- This part holds the right half of the pelvis in a leg exoskeleton, from beside the spine round to the front of the hip.
- Datum: spine centreline, hip-axis height, and the back plate's front face.
- Back plate: M5 holes at 43 mm out and 151 mm up, 34 out and 218 up, 74 out and 218 up. The last one's screw also holds the shoulder webbing, behind the plate.
- Waist belt: one M4 screw, 208 mm forward, 121 mm out, 145 mm up.
- The padded pelvis is about 330 mm wide, and its sides flare 8° outwards going down.
- Hinge parts begin 205 mm out, between 90 and 162 mm up.
- Load: shares the hip's reaction, 14 N m each stride and about 56 N m in a stumble.
- Worn indoors over clothes. Two a year; no moulds.

A moulded shell would fit closest, but two a year cannot carry a mould. I cut 4 mm ABS flat and bend it hot over a simple form. That allows bends in one direction only, so the hip becomes three straights joined by a 90° bend of 75 mm radius and a 55° bend of 85 mm.

The whole strip is set 8° askew on the back plate, which gives the flare without a double curve. The flat is about 375 mm long and 276 mm deep, with generous corner radii where it meets the body. It carries three 5.5 mm holes for the back plate, one 4.5 mm hole for the belt, and two round windows of 28 and 36 mm.

How much of the stumble's 56 N m reaches the sheet depends on the belt's tension, so that is to be tested.

The model, in build123d:

```python
"""Right shell, drawn before it is set askew. The origin is in the middle of the sheet's thickness: 20 mm out from the spine, 160 mm above the hip axis and 2 mm in front of the back plate's face.
x points outwards, y forward and z up; on the back plate the shell is turned 8° about y, so that x rises outwards."""

import math
from build123d import *

SIDES = RIGHT, LEFT = -1, 1
CLEAR = {3: 3.4, 4: 4.5, 5: 5.5, 6: 6.6}         # clearance holes
SHELL_T = 4
SHELL_PLAN = [73, (75, 90), 52, (85, 55), 60]    # straights, and bends as (radius, angle)
SHELL_OUTLINE = [(0, -45, 12), (140, -62, 55), (153, -199, 42), (250, -197, 45), (278, -74, 40), (372, -70, 28), (378, 19, 42), (215, 32, 200), (105, 72, 150), (0, 78, 12)]
SHELL_WINDOWS = [(174, -134, 28), (224, -130, 36)]
SHELL_BOLTS, BELT_BOLT = [(22, -12), (22, 55), (62, 50)], (341, -29)  # the shell's last screw holds the shoulder webbing too
GAUGE = 1e-6


def sin(a):
    return math.sin(math.radians(a))


def cos(a):
    return math.cos(math.radians(a))


def rounded(*corners):
    """A face through corners (x, y), or (x, y, radius) where they are rounded."""
    points, ends, edges = [Vector(*c[:2]) for c in corners], [], []
    for k, corner in enumerate(corners):
        at, radius = points[k], corner[2] if len(corner) > 2 else 0
        back, on = (points[k - 1] - at).normalized(), (points[(k + 1) % len(points)] - at).normalized()
        half = back.get_angle(on) / 2
        run = radius * cos(half) / sin(half)
        ends.append((at + back * run, at + (back + on).normalized() * (radius / sin(half) - radius) if radius else None, at + on * run))
    for (start, middle, end), (following, _, _) in zip(ends, ends[1:] + ends[:1]):
        if middle is not None:
            edges.append(Edge.make_three_point_arc(start, middle, end))
        if (following - end).length > GAUGE:
            edges.append(Edge.make_line(end, following))
    face = Face(Wire(edges))
    return face if face.normal_at().Z > 0 else -face


def stations(moves, stretch=0.0):
    """Walks a bent strip from the origin along +x: start in the flat, length, place and move of each straight and bend."""
    run, place = 0, Location()
    for move in moves:
        if isinstance(move, tuple):
            radius, angle = move
            length, centre = (radius + stretch) * math.radians(abs(angle)), math.copysign(radius, angle)
            step = Pos(0, centre) * Rot(0, 0, angle) * Pos(0, -centre)
        else:
            length, step = move, Pos(move, 0)
        yield run, length, place, move
        run, place = run + length, place * step


def handed(moves, way):
    return [(m[0], way * m[1]) if isinstance(m, tuple) else m for m in moves]


def bent(flat, moves, thickness, stretch=0.0):
    """The flat (x along the strip, y across it), bent along moves. The strip's middle starts at the origin; across it is z."""
    pieces, box = [], flat.bounding_box()
    for start, length, place, move in stations(moves, stretch):
        window = Face.make_rect(length, box.size.Y + 2, Plane((start + length / 2, box.center().Y, 0)))
        for face in ShapeList(flat.intersect(window) or []).faces():
            if not isinstance(move, tuple):
                pieces.append(place * Solid.extrude(Pos(-start, thickness / 2) * Plane.XZ.location * face, (0, -thickness, 0)))
                continue
            radius, angle = move
            way, middle = math.copysign(1, angle), Pos(0, math.copysign(radius, angle)) * Rot(0, 0, angle / 2)
            wall = Face.make_rect(box.size.Y + 2, thickness, Plane((0, 0, box.center().Y), (0, 0, 1), (1, 0, 0)))
            span = face.bounding_box()
            if abs(face.area - length * span.size.Y) < 1e-3:
                wall = Face.make_rect(span.size.Y, thickness, Plane((0, 0, span.center().Y), (0, 0, 1), (1, 0, 0)))
                pieces.append(place * Solid.revolve(wall, abs(angle), Axis((0, way * radius, 0), (0, 0, way))))
                continue

            def ray(p, reach):
                return Vector(reach * math.tan((p.X - start - length / 2) / (radius + stretch)), -way * reach, p.Y)

            def wedge(wire):
                reaches = ((radius - thickness) * cos(angle / 2), radius + thickness)
                return middle * Solid.make_loft([Wire([Edge.make_spline([ray(e @ (k / 12), r) for k in range(13)], parameters=list(range(13))) for e in wire.order_edges()]) for r in reaches], ruled=True)

            ring = Solid.revolve(wall.rotate(Axis((0, way * radius, 0), (0, 0, way)), -2), abs(angle) + 4, Axis((0, way * radius, 0), (0, 0, way)))
            piece = ring & wedge(face.outer_wire())
            for inner in face.inner_wires():
                piece -= wedge(inner)
            pieces += [place * solid for solid in piece.solids()]
    return pieces[0].fuse(*pieces[1:], tol=1e-3).solid()


def shell_flat():
    with BuildSketch() as flat:
        add(rounded(*SHELL_OUTLINE))
        for run, across, d in SHELL_WINDOWS:
            with Locations((run, across)):
                Circle(d / 2, mode=Mode.SUBTRACT)
        with Locations(*SHELL_BOLTS):
            Circle(CLEAR[5] / 2, mode=Mode.SUBTRACT)
        with Locations(BELT_BOLT):
            Circle(CLEAR[4] / 2, mode=Mode.SUBTRACT)
    return flat.face()


side = RIGHT
flat = shell_flat()
moves = handed(SHELL_PLAN, -side)
thickness = SHELL_T
stretch = 0.0

solid = bent(flat, moves, thickness, stretch)
with BuildPart() as piece:
    add(solid)

result = piece.part
```
